Behind a small planetary stage in a robot joint, grease must be kept from the motor. Design the cover that closes the gear room, 1,500 a year. All heights are from the ring gear's rear face, z = 0, positive rearward.

1. It fits the hub's 38 mm bore, which ends at z = 2, and rests on the ring gear's rear face, which is whole from 34.3 to 36.4 mm in diameter. Four slots, 5 mm wide, cut through the hub's wall from z = -2.3 to its end; the ring gear's lugs lie in them up to z = 0.
2. The rotor's hub, 9 mm in diameter, passes through it from z = 0 to 4 at up to 4,560 rpm. The rotor's disc begins at z = 4.
3. A planet cage turns in front of it: 30 mm outside, 12 mm bore, reaching back to z = 2.
4. The grease is soft, NLGI 1. The passage round the rotor must hold it back without drag or wear.
5. No load beyond its own weight and the grease.

A rubbing lip would drag on the motor shaft, so the passage is a plain gap of 0.15 mm a side: bore 9.3 mm on a 9 mm hub. A gap seals by its length, and there are only 2 mm between cage and disc. The cover therefore has a neck, 11 mm outside, that reaches forward into the cage's 12 mm bore. Total length is 3.3 mm, of which 2.7 mm seals between the chamfers.

Round the neck a trough 2.5 mm deep, out to 35 mm diameter, takes the end of the cage with 0.5 mm to spare. The floor is 0.8 mm thick and leaves 0.7 mm to the disc.

The rim is 37.95 mm across, which leaves a film for adhesive in the hub. The hub's four slots break that film, so the rim's front face also gets a thin ring of adhesive, against the ring gear's face, wiped clean of grease. They meet over a width of 0.7 mm, from 35 to 36.4 mm in diameter, and this shuts the way out through the slots. With almost no load, 6061 aluminium is enough. It is turned, with bore, rim and trough cut in one chucking, so they share one axis.

CAD program (build123d, mm):

```python
"""Gear cover."""

from build123d import *

BOND = 0.05
LEAD = 0.3  # lead-in chamfer
RING1_D = 38
GEAR_COVER_BORE, GEAR_COVER_NECK_D, GEAR_COVER_ROOM, GEAR_COVER_T, SEAL_GAP = 35, 11, 2.5, 0.8, 0.15
ROTOR_HUB_D = 9


def lathe_section(outside, inside):
    """Half section of a turned piece. Both lists run from front to rear, in corners (diameter, z, chamfer, radius)."""
    corners = outside + inside[::-1]
    with BuildSketch(Plane.XZ) as section:
        with BuildLine():
            Polyline(*[(c[0] / 2, c[1]) for c in corners], close=True)
        make_face()
        for d, z, *edge in corners:
            if any(edge):
                corner = section.vertices().sort_by_distance((d / 2, z, 0))[0]
                chamfer(corner, edge[0]) if edge[0] else fillet(corner, edge[1])
    return section.sketch


def plain_ring(bore, outer, length, edge):
    return [(outer, 0, edge), (outer, length, edge)], [(bore, 0, edge), (bore, length, edge)]


GEAR_COVER_L = GEAR_COVER_ROOM + GEAR_COVER_T
GEAR_COVER_PROFILE = plain_ring(ROTOR_HUB_D + 2 * SEAL_GAP, RING1_D - BOND, GEAR_COVER_L, LEAD)

with BuildPart() as cover:
    revolve(lathe_section(*GEAR_COVER_PROFILE), Axis.Z)
    with BuildSketch():
        Circle(GEAR_COVER_BORE / 2)
        Circle(GEAR_COVER_NECK_D / 2, mode=Mode.SUBTRACT)
    extrude(amount=GEAR_COVER_ROOM, mode=Mode.SUBTRACT)

result = cover.part
```
